We need a battery drawer that slides out of a pipette's nose and closes it. Datum: the spring posts, the circuit board's underside and the centre plane; mm.

Two NiMH sticks, 10.5 x 41, lie 5.5 either side and 6.2 down, from 4.5 to 45.5 forward. Springs push each forward with 1.7 N (0.95 N/mm x 1.8 mm). A brass bridge, 22.8 x 7.5 x 0.91 with barbs to 23.2, joins their front ends. AAA cells, 44.5 long, must not fit, because the unit charges.

In the head, two rails 12.85 down and 11.3 to 12.6 out run from 19 to 30. Between them a ridge starts at 19, with a 62° rear face. Screw lugs from 44.4 to 50 leave 26.4 of width; they reach 2 down, and their screws' heads 3.4. The opening below is 40.8 wide, but 40.3 in the 2 nearest the board, with a curved rear edge starting at 28; the nose ends at 54, on a 67 radius. The outer skin lies 16.4 down at 28 and 13.2 at 54.

A thumb opens it. It is wiped with ethanol. 2,000 a year.

Tray, catch and outer skin can be a single PC-ABS moulding, and 2,000 a year pays for its mould. Left solid up to the level of the tray's floor, the skin on both sides of the tray would be up to 4.1 mm thick, against 2 mm under the tray, and its outside would show sink marks. So both sides are cored out from above to leave 2 mm, inside a rim of 1.6 to 2.2 mm. The tray's walls, 1.9 mm thick, stand on this skin, and below the bridge it is still up to 2.9 mm thick. Both could still show, as faint lines and a shallow dip, so the underside gets a fine texture to hide them.

The tray leaves 41.4 mm between its rear wall and the bridge. That takes the 41 mm sticks and refuses a 44.5 mm AAA cell, so nobody can put throwaway cells on charge. The bridge drops into a 22.8 mm slot whose ends its barbs bite by 0.2 mm each. A rib behind it, in line with each battery, takes the springs' push.

The tray is 12.65 mm high, 0.2 mm less than the space between rails and board. A tongue cut free in its floor carries a barb 0.9 mm deep that drops behind the ridge. The barb's locking face slopes at 62° like the ridge, so a firm push forward lifts it out without a tool. Passing the ridge bends the tongue 0.85 mm over 9.2 mm, a strain of 1.5 x 1.2 x 0.85 / 9.2² = 1.8%.

Three curved ribs, 0.6 mm high, give the thumb its hold. The panel keeps 0.15 mm from the opening's edge.

The part in CadQuery (millimetres):

```python
"""Battery box. A drawer whose floor and end wall close the nose.

x runs forward and is 25 at the spring posts, y runs across from the centre plane, and z runs up from the circuit board's underside.
"""

import cadquery as cq
from math import cos, hypot, radians, sin, tan

WALL = 2
FINE_DRAFT = 0.6
LEAN = 19.5
KNEE_X = 42.5
KNEE_Y = -2.8
RING_X1 = 129.6
HEAD_S = 134.7
HEAD_RISE = 14
HEAD_HALF = 22
NOSE_H = 79
NOSE_R = 67
CHIN_X, CHIN_Y, CHIN_RISE = 175, 118.5, 21  # lower edge of the head's sides
HEAD_N = -0.15
NOSE_SCREWS = (72.8, 15.2)
BAY_H, BAY_SAG, BAY_HALF, LUG_T = 53, 9, 20.4, 2
THUMB_H, THUMB_R, THUMB_RIB = 72, (10.5, 13, 15.5), (1.2, 0.6)  # centre, radii and section of the ribs on the battery box
CELL_L = 41
CELL_H = 29.5
CELL_Z = 5.5
CELL_Q = -6.2
TRAY_HALF, TRAY_FLOOR_Q, TRAY_T = 13, -11.6, 1.2
CATCH_H, CATCH, CATCH_ANGLE, TONGUE_HALF = 44, 0.9, 62, 2.2
BRIDGE = (23.2, 7.5, 0.91)
GRIP = cq.Plane(origin=(KNEE_X, KNEE_Y, 0), xDir=(cos(radians(LEAN)), sin(radians(LEAN)), 0), normal=(0, 0, 1))  # the pipette's handle: up it, toward its front, across
HEAD = cq.Plane(
    origin=GRIP.toWorldCoords((HEAD_S, HEAD_N)),
    xDir=(sin(radians(HEAD_RISE)), cos(radians(HEAD_RISE)), 0),
    normal=(cos(radians(HEAD_RISE)), -sin(radians(HEAD_RISE)), 0),
)  # the pipette's head: forward, across, up, as the drawer is drawn


def bar(x0, x1, y0, y1, z0, z1, draft=0):
    """A rectangle drawn at z0 and extruded to z1; it narrows on the way by the draft."""
    length, width = abs(x1 - x0), abs(y1 - y0)
    foot = cq.Workplane("XY", origin=((x0 + x1) / 2, (y0 + y1) / 2, z0)).rect(length, width)
    if draft < 0:
        flare = -2 * abs(z1 - z0) * tan(radians(draft))
        return foot.workplane(offset=z1 - z0).rect(length + flare, width + flare).loft(ruled=True)
    return foot.extrude(z1 - z0, taper=draft)


def peg(x, y, d, z0, z1, draft):
    """A round of diameter d at z0 that runs to z1, and narrows on the way by the draft."""
    length = abs(z1 - z0)
    way = cq.Vector(0, 0, 1 if z1 > z0 else -1)
    return cq.Workplane(obj=cq.Solid.makeCone(d / 2, d / 2 - length * tan(radians(draft)), length, cq.Vector(x, y, z0), way))


def chin(inset):
    """What lies above the head's underside: flat under the nose, and ever more of a V toward the back."""
    sections = []
    for y, slope in ((20, 0.85), (86, 0.02), (140, 0.02)):
        x = CHIN_X + (y - CHIN_Y) * tan(radians(CHIN_RISE)) + inset * hypot(1.07, slope)
        points = [
            (x - slope * HEAD_HALF, y, 0),
            (x + slope * 3, y, HEAD_HALF + 3),
            (230, y, HEAD_HALF + 3),
            (230, y, -HEAD_HALF - 3),
            (x + slope * 3, y, -HEAD_HALF - 3),
        ]
        sections.append(cq.Wire.makePolygon([cq.Vector(*p) for p in points], close=True))
    body = cq.Workplane(obj=cq.Solid.makeLoft(sections, True)).intersect(bar(RING_X1 + 2.5 + inset, 240, 0, 150, -30, 30))
    return cq.Workplane(obj=body.val().moved(HEAD.location.inverse))


def bay(gap, q0, q1):
    """Outline of the battery box in the underside of the nose."""
    return (
        cq.Workplane("XY", origin=(0, 0, q0))
        .moveTo(BAY_H + BAY_SAG + gap, BAY_HALF - gap)
        .threePointArc((BAY_H + gap, 0), (BAY_H + BAY_SAG + gap, gap - BAY_HALF))
        .lineTo(NOSE_H + 9, gap - BAY_HALF - 0.35)
        .lineTo(NOSE_H + 9, BAY_HALF - gap + 0.35)
        .close()
        .extrude(q1 - q0)
    )


def thumb_ribs():
    wide, high = THUMB_RIB

    def polar(r, angle):
        return r * cos(radians(angle)), r * sin(radians(angle))

    ribs = cq.Workplane("XY", origin=(THUMB_H, 0, TRAY_FLOOR_Q - TRAY_T))
    for r in THUMB_R:
        outer, inner = r + wide / 2, r - wide / 2
        ribs = (
            ribs.moveTo(*polar(outer, 145))
            .threePointArc(polar(outer, 180), polar(outer, 215))
            .tangentArcPoint(polar(inner, 215), relative=False)
            .threePointArc(polar(inner, 180), polar(inner, 145))
            .tangentArcPoint(polar(outer, 145), relative=False)
            .close()
        )
    return ribs.extrude(-5).intersect(chin(-high))


rear, end, under, top = CELL_H - 1.6, CELL_H + CELL_L, TRAY_FLOOR_Q - TRAY_T, -0.15

nose = peg(NOSE_H - NOSE_R, 0, 2 * NOSE_R, under, -30, FINE_DRAFT).union(peg(NOSE_H - NOSE_R, 0, 2 * NOSE_R, under, 1, FINE_DRAFT))
box = (
    bay(0.15, -20, top)
    .intersect(chin(0))
    .intersect(nose)
    .cut(peg(NOSE_H - NOSE_R, 0, 2 * NOSE_R - 3.4, TRAY_FLOOR_Q, 1, -FINE_DRAFT))
)
for side in (-1, 1):
    box = box.cut(bar(60, NOSE_SCREWS[0] + 2.4, side * TRAY_HALF, side * HEAD_HALF, -LUG_T - 1.7, 1))
    box = box.cut(bar(60, NOSE_H, side * (BAY_HALF - 0.8), side * HEAD_HALF, -LUG_T - 0.15, 1))

box = box.union(bar(rear, end, -TRAY_HALF, TRAY_HALF, TRAY_FLOOR_Q, under, -FINE_DRAFT)).union(thumb_ribs())
hollow = bay(1.7, -20, 0).intersect(chin(WALL))
box = box.cut(hollow.intersect(bar(0, end - 2, 1.9 - TRAY_HALF, TRAY_HALF - 1.9, -20, 0)))
for side in (-1, 1):  # cores out the skin beside the tray, and runs out before the end wall
    box = box.cut(hollow.intersect(bar(0, NOSE_H - 5, side * TRAY_HALF, side * HEAD_HALF, -20, 0)))

for side in (-1, 1):
    box = box.union(bar(rear, NOSE_H - 2, side * (TRAY_HALF - 1.9), side * TRAY_HALF, TRAY_FLOOR_Q, top, FINE_DRAFT))
box = box.union(bar(rear, rear + 1.2, 1 - TRAY_HALF, TRAY_HALF - 1, TRAY_FLOOR_Q, TRAY_FLOOR_Q + 2.8, FINE_DRAFT))
for z in (-CELL_Z, CELL_Z):
    box = box.union(bar(end + 0.5, NOSE_H - 1.5, z - 0.6, z + 0.6, TRAY_FLOOR_Q, -2.5, FINE_DRAFT))

box = box.cut(bar(end, end + BRIDGE[2], 0.2 - BRIDGE[0] / 2, BRIDGE[0] / 2 - 0.2, CELL_Q - BRIDGE[1] / 2, 1, -FINE_DRAFT))  # the bridge's barbs bite into its ends
box = box.cut(bar(CATCH_H - 4, BAY_H - 0.5, -TONGUE_HALF - 1, TONGUE_HALF + 1, under - 1, TRAY_FLOOR_Q + 1))
box = box.union(bar(CATCH_H - 3, BAY_H - 0.5, -TONGUE_HALF, TONGUE_HALF, under, TRAY_FLOOR_Q))  # tongue with the barb
barb = (
    cq.Workplane("XZ", origin=(0, TONGUE_HALF, 0))
    .polyline([
        (CATCH_H - 3, under),
        (CATCH_H - 0.9, under - CATCH),
        (CATCH_H - CATCH / tan(radians(CATCH_ANGLE)), under - CATCH),
        (CATCH_H, under),
    ])
    .close()
    .extrude(2 * TONGUE_HALF)
)
box = box.union(barb)

result = box
```
